Needed: 300,000 front panels a year for a slim power supply. The panel guards the fan against fingers and carries the mains inlet, whose cord may be tugged with 50 N. In mm, x from the case's left face, y back from the panel's face, z up from the underside:
- Fan: 40 square, 38.4 bore, 22 hub, axis x 21.9, z 19.5; 4 mm screws on a 32 square; its face at y 1.3, its blades from y 8.3.
- Inlet: cut-out 20 wide, 27.6 high, centred x 55.4, z 15.5.
- Lamp: 4.4 hole at x 48.2, z 34.8.
- Left wall: inner face x 0.8; 4 mm rivets at y 8, z 8 and 34.
- Right wall: inner face x 67.2; M3 screw at y 3.9, z 33.1; a rib 5 x 17, 1 high, at y 7.5, z 16.3.
- A steel ear passes through at x 43-43.8, z 15.3-23.7.
- The latch blade, z 36.4-37.4, swings left here; its left edge must stop at x 53.1.
- Cover's underside: z 38.2, but open over the fan.
- Floor: z 0-0.8, from y 0.9 back, bent up into the left wall with an inside radius of 0.8. It is open under the fan, and right of x 65.3 it is cut back to y 12.4 for the panel's flange.

Galvanised steel, 0.8 thick, is blanked, pressed and then pierced. Windows and side holes come last, so forming does not pull them out of shape.

Over the fan the panel runs from z -0.6 to 39.6 and covers the fan's full height. A disc of 21.4 mm, raised 2 mm, stands before the hub, where no air passes, and stiffens the sheet. Four swept spokes, 1.3 wide, hold it. The windows between are 9 mm wide at most. A 12 mm test finger cannot pass, but its tapered tip enters some 9 mm. As the disc's edge stands 2 mm forward, a straight finger's tip wedges at y 8.2, but one tilted some 8 degrees towards the hub reaches about y 8.3, where the blades begin. So the guard as drawn misses its need. The disc must grow to 22 mm, and the windows' outer diameter must shrink from 39.4 to 38.4. Both then match the fan's hub and bore, so they block no air. The windows become 8.2 mm wide at most and stop the tip at y 7.2, even tilted, 1.1 mm short of the blades. Try this with the finger on the first panels.

A flange turns back inside each side wall. The left one takes the rivets. The right one has a slot of 5.1 x 17.3 round the rib, which shares the cord's tug with the screw. That screw forms its own thread in a 2.1 mm pilot.

The top right is cut down to z 36.0 for the latch blade, and the cut's left end, at x 53.1, is the latch's stop. The ear's slot leaves 0.25 all round.

CAD program (FreeCAD, mm):

```python
"""Front panel. Fan guard with a raised disc, and seats for inlet and lamp."""

import FreeCAD as App
import Part
from FreeCAD import Vector
from math import cos, hypot, radians, tan

WIDTH = 68
HEIGHT = 39
T, R = 0.8, 0.8  # sheet and inside bend radius
BEND = T + R
GAP = 0.1  # between nested walls
MID_Z = HEIGHT / 2
INNER_X = WIDTH - T - GAP  # outside of the flanges that stand behind the right wall
WALL_TOP = HEIGHT - T
SCREW_Z, FRONT_SCREW_Y = 33.1, 3.9
FRONT_PILOT = 2.1  # the front screw draws its own collar, three threads long, out of the panel's flange
RIVET_HOLE = 4.1
PANEL_LEG, PANEL_RIVET_Y, PANEL_RIVET_ZS = 12, 8, (8, 34)
RIB_AT, RIB = (7.5, 16.3), dict(l=15, w=3, r=1.4, h=1)  # keys the right wall to the panel's flange against the cord's pull
FAN = 40
FAN_PITCH = 32
FAN_X = 21.9
FAN_CLEAR = 4.2
GUARD_OVER = 0.6
WINDOW_D, WINDOW_FLATS, DISC_D = 39.4, (36, 36.6), 21.4
DOME_D, DOME_H = 31, 2
SPOKE, SPOKE_W = [(12.1, 18), (11.3, 10.7), (9.2, 3)], 1.3
HANDLE_W = 2 * FAN_X
EAR_H = 8.4
EAR_PLAY = 0.25
INLET_X, INLET_Z = 55.4, 15.5
INLET_CUT = (20, 27.6)
LAMP_AT = (48.2, 34.8)
LAMP_HOLE = 4.4
LATCH_T = 1
LATCH_TOP = 37.4
LATCH_X = (56.3, 66)
PIVOT, SWING = (WIDTH - T - LATCH_T / 2, 50), 3.6  # x and y about which the latch swings, and its swing in degrees
SLOT_X = PIVOT[0] - (PIVOT[0] - LATCH_X[0]) / cos(radians(SWING)) - PIVOT[1] * tan(radians(SWING))  # ends the swing
SLOT_Z = LATCH_TOP - LATCH_T - 0.4
PIERCE = DOME_H + T  # reach of the front cuts, to either side of the panel's face

X, Y = Vector(1, 0, 0), Vector(0, 1, 0)


def edges_along(shape, axis):
    """Straight edges of the shape that run parallel to the axis."""
    return [e for e in shape.Edges if isinstance(e.Curve, Part.Line) and abs(e.Curve.Direction.dot(axis)) > 0.9999]


def front_block(x, z, width, height, y0, y1):
    """Block centred on x and z, from y0 to y1."""
    return Part.makeBox(width, y1 - y0, height, Vector(x - width / 2, y0, z - height / 2))


def flange(root, outside, z0, z1):
    """Sheet bent back from the panel at root, with its outer face at x = outside."""
    way = 1 if outside > root else -1
    inside, bend = outside - way * T, outside - way * BEND
    half = cos(radians(45))
    outer_mid = Vector(bend + way * BEND * half, BEND - BEND * half, z0)
    inner_mid = Vector(bend + way * R * half, BEND - R * half, z0)
    base = [Vector(bend, T, z0), Vector(root, T, z0), Vector(root, 0, z0), Vector(bend, 0, z0)]
    leg = [Vector(outside, BEND, z0), Vector(outside, PANEL_LEG, z0), Vector(inside, PANEL_LEG, z0), Vector(inside, BEND, z0)]
    wire = Part.Wire(
        Part.makePolygon(base).Edges
        + [Part.Arc(base[-1], outer_mid, leg[0]).toShape()]
        + Part.makePolygon(leg).Edges
        + [Part.Arc(leg[-1], inner_mid, base[0]).toShape()]
    )
    return Part.Face(wire).extrude(Vector(0, 0, z1 - z0))


FAN_HOLES = [(FAN_X + i * FAN_PITCH / 2, MID_Z + k * FAN_PITCH / 2) for k in (1, -1) for i in (-1, 1)]


def guard_spoke():
    """One swept spoke, with a bend of radius 8 along its middle."""
    start, knee, end = (Vector(FAN_X + x, -PIERCE, MID_Z + z) for x, z in SPOKE)
    d1, d2 = (knee - start).normalize(), (end - knee).normalize()
    tangent = 8 * tan(d1.getAngle(d2) / 2)
    a, b = knee - d1 * tangent, knee + d2 * tangent
    side1, side2 = (d.cross(Vector(0, -1, 0)) for d in (d1, d2))
    n1, n2 = side1 * (SPOKE_W / 2), side2 * (SPOKE_W / 2)
    p0, p1, p2, p3 = start + n1, a + n1, b + n2, end + n2
    p4, p5, p6, p7 = end - n2, b - n2, a - n1, start - n1
    centre = a + side1 * 8
    out = (knee - centre).normalize()
    wire = Part.Wire(
        Part.makePolygon([p6, p7, p0, p1]).Edges
        + [Part.Arc(p1, centre + out * (8 - SPOKE_W / 2), p2).toShape()]
        + Part.makePolygon([p2, p3, p4, p5]).Edges
        + [Part.Arc(p5, centre + out * (8 + SPOKE_W / 2), p6).toShape()]
    )
    return Part.Face(wire).extrude(Vector(0, 2 * PIERCE, 0))


def window_corner(edge):
    """True for the corners on the disc and on the rim, not for the spokes' bends."""
    x, z = edge.CenterOfMass.x - FAN_X, edge.CenterOfMass.z - MID_Z
    return abs(z) > 1 and not 13 < hypot(x, z) < 18


def guard_windows():
    """Four windows between the disc and its swept spokes, about the fan's axis."""
    base = Vector(FAN_X, -PIERCE, MID_Z)
    windows = (
        Part.makeCylinder(WINDOW_D / 2, 2 * PIERCE, base, Y)
        .common(front_block(FAN_X, MID_Z, *WINDOW_FLATS, -PIERCE, PIERCE))
        .cut(Part.makeCylinder(DISC_D / 2, 2 * PIERCE, base, Y))
    )
    spoke = guard_spoke()
    for i in range(4):
        windows = windows.cut(spoke.rotated(base, Y, 90 * i))
    windows = windows.removeSplitter()
    return windows.makeFillet(0.6, [e for e in edges_along(windows, Y) if window_corner(e)])  # rounds the corners


def panel_form():
    """The front panel as pressed, before its windows and side holes are pierced."""
    left, right = 1.5 * T + BEND, INNER_X - T / 2 - BEND
    low, high, fan_side = -GUARD_OVER, HEIGHT + GUARD_OVER, FAN_X + FAN / 2
    outline = [(left, low), (fan_side, low), (fan_side, 0), (right, 0), (right, SLOT_Z), (SLOT_X, SLOT_Z), (SLOT_X, WALL_TOP),
               (fan_side, WALL_TOP), (fan_side, high), (left, high), (left, low)]
    panel = Part.Face(Part.makePolygon([Vector(x, 0, z) for x, z in outline])).extrude(Vector(0, T, 0))
    for x, z in FAN_HOLES:
        panel = panel.cut(Part.makeCylinder(FAN_CLEAR / 2, T, Vector(x, 0, z), Y))
    panel = panel.cut(Part.makeCylinder(LAMP_HOLE / 2, T, Vector(LAMP_AT[0], 0, LAMP_AT[1]), Y))

    ear_slot = front_block(HANDLE_W - T / 2, MID_Z, T + 2 * EAR_PLAY, EAR_H + 2 * EAR_PLAY, 0, T)
    panel = panel.cut(ear_slot.makeFillet(0.3, edges_along(ear_slot, Y)))

    outer, inner = (
        Part.makeCone(DOME_D / 2, DISC_D / 2, DOME_H, Vector(FAN_X, y, MID_Z), Vector(0, -1, 0))
        for y in (0, T)
    )
    panel = panel.fuse(outer).cut(inner)

    # a flange inside each wall
    panel = panel.fuse(flange(left, left - BEND - T / 2, BEND + GAP, HEIGHT - BEND - GAP))
    panel = panel.fuse(flange(right, INNER_X, 0, SLOT_Z)).removeSplitter()
    return panel.makeFillet(1, [e for e in edges_along(panel, X) if e.CenterOfMass.y > PANEL_LEG - 0.001])


def inlet_cut():
    """The inlet's cut-out."""
    block = front_block(INLET_X, INLET_Z, *INLET_CUT, -PIERCE, PIERCE)
    return block.makeFillet(0.5, edges_along(block, Y))


def rib_slot():
    """Takes the cover's rib."""
    width, length = RIB["w"] + 2 * RIB["h"] + GAP, RIB["l"] + 2 * RIB["h"] + 3 * GAP
    block = Part.makeBox(T, width, length, Vector(INNER_X - T, RIB_AT[0] - width / 2, RIB_AT[1] - length / 2))
    return block.makeFillet(RIB["r"] + RIB["h"], edges_along(block, X))


front_pilot = Part.makeCylinder(FRONT_PILOT / 2, T, Vector(INNER_X - T, FRONT_SCREW_Y, SCREW_Z), X)
panel_rivets = [Part.makeCylinder(RIVET_HOLE / 2, 2 * T, Vector(0, PANEL_RIVET_Y, z), X) for z in PANEL_RIVET_ZS]

panel = panel_form()
for tool in (guard_windows(), inlet_cut(), rib_slot(), front_pilot, *panel_rivets):
    panel = panel.cut(tool)

result = panel.removeSplitter()
Part.show(result)
```
